A sideboard needs a panel that closes its rear, keeps it square and helps its top and bottom boards to carry two dividers, each loaded with 165 N. The panel slides up between the side walls into grooves 3.6 mm wide and 6 mm deep, whose floors are 882 mm apart across the width and 682 mm from top to bottom, and it seats on the top groove's floor. Taking that floor and the centreline as datum, the dividers' rear edges have pilots for 4 mm screws at ±142.5 mm, 81, 341 and 601 mm down, and two 5 mm wall screws pass through at ±292.5 mm, 24 mm down, in dry rooms, for 20,000 cabinets a year.

To work as a web the panel has to be one sheet; a folded or split back would give way at its joint. I choose 3 mm faced MDF, which leaves 0.6 mm of play in the groove's width.

The sheet is sawn to 881 × 681 mm, 1 mm less than the groove floors allow each way. It can then slide in without jamming, and with its top edge seated the whole 1 mm of height is left at the bottom.

Six 4.5 mm holes match the dividers' pilots. If the sheet took all of a divider's 165 N, each of its three screws would carry 55 N, which is light for this board.

The two wall-screw holes are 10 mm wide. A 5 mm screw can then sit off-centre without bearing on the thin sheet. A saw and a drilling jig are all it needs.

The model, in CadQuery:

```python
"""Back, drawn about the middle of its rear face, Y up and Z to the rear.

The top edge, which seats on the top groove's floor, is at Y = 340.5.
"""

import cadquery as cq

WIDTH, DEPTH, HEIGHT = 900, 340, 800
LEG_H = 100
T = 15
STANDOFF = 3  # shut door to carcass
CASE_D = DEPTH - T - STANDOFF
CASE_H = HEIGHT - LEG_H
MID_Z = LEG_H + CASE_H / 2
UPRIGHT_H = CASE_H - 2 * T
SIDE_X = WIDTH / 2 - T  # inner face of a side
DIVIDER_X = WIDTH / 6 - T  # inner face of a divider: the middle door covers both dividers
UPRIGHT_X = [-SIDE_X - T / 2, -DIVIDER_X - T / 2, DIVIDER_X + T / 2, SIDE_X + T / 2]
BAYS = [(-SIDE_X, -DIVIDER_X - T), (-DIVIDER_X, DIVIDER_X), (DIVIDER_X + T, SIDE_X)]
BACK_T, BACK_RECESS = 3, 6
GROOVE_DEPTH = 6
BACK_PLAY = 1
BACK_Y = CASE_D - BACK_RECESS - BACK_T  # its front face
GROOVE_L = 2 * (SIDE_X + GROOVE_DEPTH)
BACK_W, BACK_H = GROOVE_L - BACK_PLAY, UPRIGHT_H + 2 * GROOVE_DEPTH - BACK_PLAY
BACK_Z = MID_Z + BACK_PLAY / 2  # it is screwed on upside down, seated in the top's groove
BACK_SCREW_Z = [-260, 0, 260]  # from mid height
BACK_HOLES = [(x, z + MID_Z - BACK_Z) for z in BACK_SCREW_Z for x in UPRIGHT_X[1:3]]
CLEAR_D = 4.5
WALL_DROP = 18
WALL_HOLE_D = 10
BRACKETS = [(sum(bay) / 2, BACK_Y - 0.5) for bay in BAYS[::2]]  # just clear of the back
WALL_HOLES = [(x, HEIGHT - T - WALL_DROP - BACK_Z) for x, y in BRACKETS]

back = (
    cq.Workplane("XY")
    .rect(BACK_W, BACK_H)
    .extrude(-BACK_T)
    .pushPoints(BACK_HOLES)
    .hole(CLEAR_D)
    .pushPoints(WALL_HOLES)
    .hole(WALL_HOLE_D)
)

result = back
```
